The lifting fork of a robot turns on two cross members, one at each of its pivots. Both are the same part.

Datum: middle of the part, distances along its axis.
- Side arms, 20 thick with 40.3 holes, are welded on with their outer faces at ±137.
- On the upper pivot two 6 mm levers with 40.3 holes are welded on at ±14. They push with up to 2 kN each, 100 from the axis.
- A fixed 20 mm shaft runs through.
- Flanged bronze bushes, 25 outside, reach 17.5 in from each end; their flanges are 2.5 thick.
- The faces that hold the shaft are at ±140.

Slow swinging motion, slurry outside. The fork should be light. 200 a year.

The arms' holes set the outside at 40, and their outer faces set the length at 274. With the bush flanges that leaves 0.5 at each end.

The wall is the free choice. At 8 mm the bore is 24, clear of the shaft and just under the bushes' 25, so each seat needs only a light cut. Between the bushes, the levers bend the tube with 2,000 N x 114 mm = 228 Nm, or 42 MPa, and each twists its half with 200 Nm, or 18 MPa. Both are modest for 6061-T6, even next to welds.

The seats are 22 deep for bushes that reach in 17.5. They lie under the arms' welds, which pull the tube out of round, so they are reamed after the fork is welded. Until then the part is a sawn length of stock tube.

CAD program (CadQuery, mm):

```python
"""Fork tube, drawn along z from one end at z = 0; its middle, the datum, is at z = 137."""

import cadquery as cq

ARM_Y = 137
FORK_TUBE = 40
FORK_WALL, BUSH_SEAT = 8, 22

result = (
    cq.Workplane("XY")
    .circle(FORK_TUBE / 2)
    .circle(FORK_TUBE / 2 - FORK_WALL)
    .extrude(2 * ARM_Y)
    .cut(cq.Workplane("XY").circle(25 / 2).extrude(BUSH_SEAT))
    .cut(cq.Workplane("XY", origin=(0, 0, 2 * ARM_Y)).circle(25 / 2).extrude(-BUSH_SEAT))
)
```
